This piece covers the battery of a small robot and shows pupils which end is the front. Datum: x left, y back from the axle, z up from the floor; mm.

- It stands on a deck at z 26.6, which ends at y −33.5 beside the motor housing. Two studs there, Ø4.8 and 1.6 high, at (±4, −46.5), can locate it.
- Screws Ø2.2 come up at (±17.5, −51) and reach z 33.9.
- Inside: the cell, 52 wide, foremost at y −40, z 27 and highest at y −19, z 48; its leads loop to z 38 at (−26, −42). A motor housing 61.4 wide reaches z 40.4.
- Wheel barrels Ø16 turn about y 0, z 30, from x ±33.5 outward, on hubs 9.2 across that stay when the wheels are off; the tyres begin at ±40.5.
- Behind: a wall that leans forward 15°, its front through y 6.2, z 60.6. A band 8.4 high and 1.6 thick crosses it there. A lead Ø2.2 comes out past the wall's left edge, at (28, 9), z 47.

It takes only the touch of hands, indoors. 300 a year.

With hardly any load and 300 pieces a year, a mould isn't worth its cost, so the hood is printed in PETG as a 2 mm shell. It stands on its rear edge in the printer, which keeps the support inside, but for some in the wheel arches.

The dome follows the sloping cell and is 70 mm wide, which leaves 5.5 mm to each tyre. Arches of 18.5 mm pass over the wheel barrels with 1.25 mm to spare, and are open below so that the hood can be lowered over the hubs before the wheels go on.

Two raised eyes with low lenses mark the front. They are hollow: one gives the cell's leads room to loop, and the inner corner of each is filled by a boss with a 1.85 mm pilot hole, 8.5 deep, for the screw.

Notches 5.4 mm wide sit over the two studs and locate the front edge. The rear edge is trimmed to lie under the band, which holds it down without more screws.

The part in CadQuery (millimetres):

```python
"""Hood. It stands on its rear edge, as it is printed."""

import math
import cadquery as cq

BRICK_PITCH, BRICK_D, STUD_H, STUD_Y = 8, 4.8, 1.6, -50.5
WHEEL_D = 60
AXLE_Z = WHEEL_D / 2
BOARD_Z = 15
BOARD_T = 1.6
DECK_H = 10
RIM_Z = BOARD_Z + BOARD_T
DECK_Z = RIM_Z + DECK_H
NOSE_Y = -66
WING_X = 44
TAIL_Y = 37
LEAN, REST_Y, REST_Z = 15, 10.5, 61.7
HOLDER = cq.Location((0, REST_Y, REST_Z), (1, 0, 0), LEAN)
REST_HEAD = 4.4
BAND_T = 1.6
BAND_H = 8.4
HOUSE_Z = 40.4
HOOD_SCREWS = [(-17.5, -51), (17.5, -51)]
HOOD_X, HOOD_WALL, SKIRT_Z, ARCH_D, HOOD_GAP = 35, 2, 20, 18.5, 0.4
HOOD_CORNER_X, HOOD_PILOT, HOOD_BOSS = 29.8, (1.85, 8.5), (6.4, 10)
CROWN = [(-51, 14), (-46.5, 26.5), (-37.5, 41.2), (-29, 49), (-19, 54.6), (-8, 57.2), (3, 56.7), (25, 48.5)]
CROWN_PIVOT = (0, 15)
CROWN_SHRINK = [(0, 1, 1), (10, 1, 0.99), (20, 1, 0.965), (29, 0.97, 0.885), (39, 0.85, 0.7)]
EYE_X, EYE_INNER, EYE_OUTER, EYE_R, EYE_TOP, EYE_Y, EYE_LEAN, EYE_EDGE = 23, 11.2, 34.2, 13, 43.6, -55.8, 8, 4.5
EYE_ROOT_Y, EYE_BLEND, CHEEK_X, SKIRT_Y, FLANK_BLEND = -17, 2, 34.4, -29, 1.5
LENS_D, LENS_Z, LENS_H = 11.6, 35, 1.1
RIB_D = 1.4
HOOD_RIBS = [((0, -43.2), (0, 3.6)), ((4.7, -41.6), (30, 2.3)), ((-4.7, -41.6), (-30, 2.3))]  # straight in plan, from and to


def tan(degrees):
    return math.tan(math.radians(degrees))


def rest_y(z, n=0):
    """The y, at height z, of a plane n behind the leaning wall's back face; the wall's front is at n = -REST_HEAD."""
    return REST_Y + n / math.cos(math.radians(LEAN)) - (z - REST_Z) * tan(LEAN)


def dome(wall=0):
    py, pz = CROWN_PIVOT
    rows = [(-x, ky, kz) for x, ky, kz in CROWN_SHRINK[:0:-1]] + CROWN_SHRINK
    reach, height = py - CROWN[1][0], max(z for _, z in CROWN) - pz
    sections = []
    for x, ky, kz in rows:
        thick = wall * (1 + 0.35 * (x / HOOD_X) ** 2)  # the flanks slope, so the wall is deeper there
        line = [(py + (y - py) * (ky - thick / reach), pz + (z - pz) * (kz - thick / height)) for y, z in CROWN]
        section = (
            cq.Workplane("YZ", origin=(x, 0, 0))
            .spline(line)
            .lineTo(line[-1][0], 5)
            .lineTo(line[0][0], 5)
            .close()
        )
        sections.append(section.val())
    return cq.Workplane(obj=cq.Solid.makeLoft(sections))


EYE_FACE = cq.Plane(
    origin=(0, EYE_Y, DECK_Z),
    xDir=(1, 0, 0),
    normal=(0, -math.cos(math.radians(EYE_LEAN)), math.sin(math.radians(EYE_LEAN))),
)


def eye_body(wall):
    """The left eye, outside (wall 0) or inside."""
    r, (cx, cz) = EYE_R - wall, (EYE_INNER + EYE_R, EYE_TOP - EYE_R)
    outer = EYE_OUTER - wall
    corner_z = cz + math.sqrt(r**2 - (outer - cx) ** 2)
    bump = (
        cq.Workplane("XZ", origin=(0, EYE_ROOT_Y, 0))
        .moveTo(cx - r, SKIRT_Z - 3)
        .lineTo(cx - r, cz)
        .threePointArc((cx, cz + r), (outer, corner_z))
        .lineTo(outer, SKIRT_Z - 3)
        .close()
        .extrude(EYE_ROOT_Y - NOSE_Y)
        .edges("|Y")
        .edges(">Z")
        .fillet(EYE_EDGE + 0.5 - wall)
    )
    front = cq.Workplane(EYE_FACE).workplane(offset=-wall).rect(200, 200).extrude(100)
    return bump.cut(front).faces("<Y").edges("not <Z").fillet(EYE_EDGE - wall)


def eye():
    lens_plane = cq.Plane(
        origin=EYE_FACE.toWorldCoords((EYE_X, LENS_Z - DECK_Z, 0)),
        xDir=(1, 0, 0),
        normal=EYE_FACE.yDir * -1,
    )
    rim_x, rim_z = LENS_D / 2 - 0.7, 0.35
    rise = LENS_H - rim_z
    lens_r = (rim_x**2 + rise**2) / (2 * rise)
    half = math.asin(rim_x / lens_r) / 2
    lens = (
        cq.Workplane(lens_plane)
        .moveTo(0, LENS_H)
        .lineTo(0, -3)
        .lineTo(LENS_D / 2, -3)
        .lineTo(LENS_D / 2, -0.4)
        .tangentArcPoint((rim_x, rim_z), relative=False)
        .threePointArc((lens_r * math.sin(half), LENS_H - lens_r * (1 - math.cos(half))), (0, LENS_H))
        .close()
        .revolve(360, (0, 0, 0), (0, 1, 0))
    )
    return eye_body(0).union(lens)


def hood_rib(start, end):
    plan = [(start[0] + (end[0] - start[0]) * t, start[1] + (end[1] - start[1]) * t) for t in (0, 0.06, 0.17, 0.33, 0.5, 0.75, 1)]
    outside = dome()
    crown = outside.faces(">Z").val()
    spots = []
    for x, y in plan:
        upright = cq.Edge.makeLine(cq.Vector(x, y, 0), cq.Vector(x, y, REST_Z))
        spots.append(max((v.Center() for v in upright.intersect(outside.val()).Vertices()), key=lambda p: p.z))
    path = cq.Edge.makeSpline([p - crown.normalAt(p) * 0.1 for p in spots])
    return (
        cq.Workplane(cq.Plane(origin=path.startPoint(), normal=path.tangentAt(0)))
        .circle(RIB_D / 2)
        .sweep(path)
        .edges()
        .filter(lambda e: e.IsClosed())
        .fillet(RIB_D / 2 - 0.1)
    )


HOOD_AT = HOLDER * cq.Location((0, -REST_HEAD - HOOD_GAP, 0), (1, 0, 0), 90)


def hood_room():
    room = dome(HOOD_WALL).union(eye_body(HOOD_WALL).mirror("YZ", union=True))
    room = room.intersect(cq.Workplane().box(2 * (CHEEK_X + 0.2 - HOOD_WALL), 200, 200))
    # a boss for the screw fills the inner corner of each eye
    bosses = (
        cq.Workplane()
        .pushPoints([(x - math.copysign(HOOD_BOSS[0] / 2, x), y - HOOD_BOSS[0] / 2) for x, y in HOOD_SCREWS])
        .rect(2 * HOOD_BOSS[0], 2 * HOOD_BOSS[0])
        .extrude(DECK_Z + HOOD_BOSS[1])
        .edges("|Z")
        .fillet(HOOD_BOSS[0] / 2)
    )
    room = room.cut(bosses)
    for side in (1, -1):  # rear corners, which rest on the motor house
        corner = [(rest_y(z, n), z) for z, n in ((HOUSE_Z, -REST_HEAD - HOOD_WALL), (HOUSE_Z, 0), (REST_Z, 0), (REST_Z, -REST_HEAD - HOOD_WALL))]
        room = room.cut(
            cq.Workplane("YZ", origin=(side * HOOD_CORNER_X, 0, 0)).polyline(corner).close().extrude(side * HOOD_X)
        )
    return room


def hood_in_place():
    hood = dome().union(eye().mirror("YZ", union=True))
    hood = hood.cut(cq.Workplane().box(200, 200, 2 * SKIRT_Z))
    crown = max(hood.faces("%BSPLINE").vals(), key=lambda f: f.Area())
    roots = [
        e
        for e in crown.Edges()
        if e.Center().y < EYE_ROOT_Y and e.Center().z > SKIRT_Z + 1 and abs(e.Center().x) < EYE_OUTER + 1
    ]
    hood = hood.newObject(roots).fillet(EYE_BLEND)

    # flat flanks, set in a little beside the eyes
    flanks = (
        cq.Workplane()
        .rect(2 * CHEEK_X, -2 * NOSE_Y)
        .extrude(REST_Z)
        .union(cq.Workplane(origin=(0, SKIRT_Y + 2 * TAIL_Y, 0)).rect(2 * HOOD_X, 4 * TAIL_Y).extrude(REST_Z))
    )
    hood = hood.intersect(flanks)
    flank_edges = sorted(
        (e for e in hood.edges().vals() if abs(e.Center().x) > HOOD_X - 0.01),
        key=lambda e: e.Center().z,
    )
    hood = hood.newObject(flank_edges[-2:]).fillet(FLANK_BLEND)

    for ends in HOOD_RIBS:
        hood = hood.union(hood_rib(*ends))
    hood = hood.cut(hood_room())
    hood = hood.cut(cq.Workplane(cq.Plane(HOOD_AT)).rect(200, 200).extrude(-100))

    # the rear edge is tucked under the band, which keeps it down
    band = cq.Workplane(cq.Plane(HOLDER * cq.Location((0, -REST_HEAD, 0)))).box(
        2 * HOOD_X, 2 * (BAND_T + HOOD_GAP), BAND_H + HOOD_GAP
    )
    hood = hood.cut(band)
    hood = hood.cut(
        cq.Workplane("YZ", origin=(0, NOSE_Y, 0))
        .rect(SKIRT_Y - NOSE_Y, DECK_Z, centered=False)
        .extrude(WING_X, both=True)
    )

    # arches over the wheels' barrels
    arches = (
        cq.Workplane("YZ")
        .moveTo(-ARCH_D / 2, 0)
        .lineTo(-ARCH_D / 2, AXLE_Z)
        .threePointArc((0, AXLE_Z + ARCH_D / 2), (ARCH_D / 2, AXLE_Z))
        .lineTo(ARCH_D / 2, 0)
        .close()
        .extrude(WING_X, both=True)
    )
    hood = hood.cut(arches)

    studs = (
        cq.Workplane(origin=(0, STUD_Y + BRICK_PITCH / 2, DECK_Z))
        .pushPoints([(-BRICK_PITCH / 2, 0), (BRICK_PITCH / 2, 0)])
        .box(BRICK_D + 0.6, 2 * BRICK_D, 2 * STUD_H + 0.8)
    )
    pilots = (
        cq.Workplane(origin=(0, 0, DECK_Z))
        .pushPoints(HOOD_SCREWS)
        .circle(HOOD_PILOT[0] / 2)
        .extrude(HOOD_PILOT[1])
    )
    return hood.cut(studs).cut(pilots)


result = cq.Workplane(obj=hood_in_place().val().moved(HOOD_AT.inverse))
```
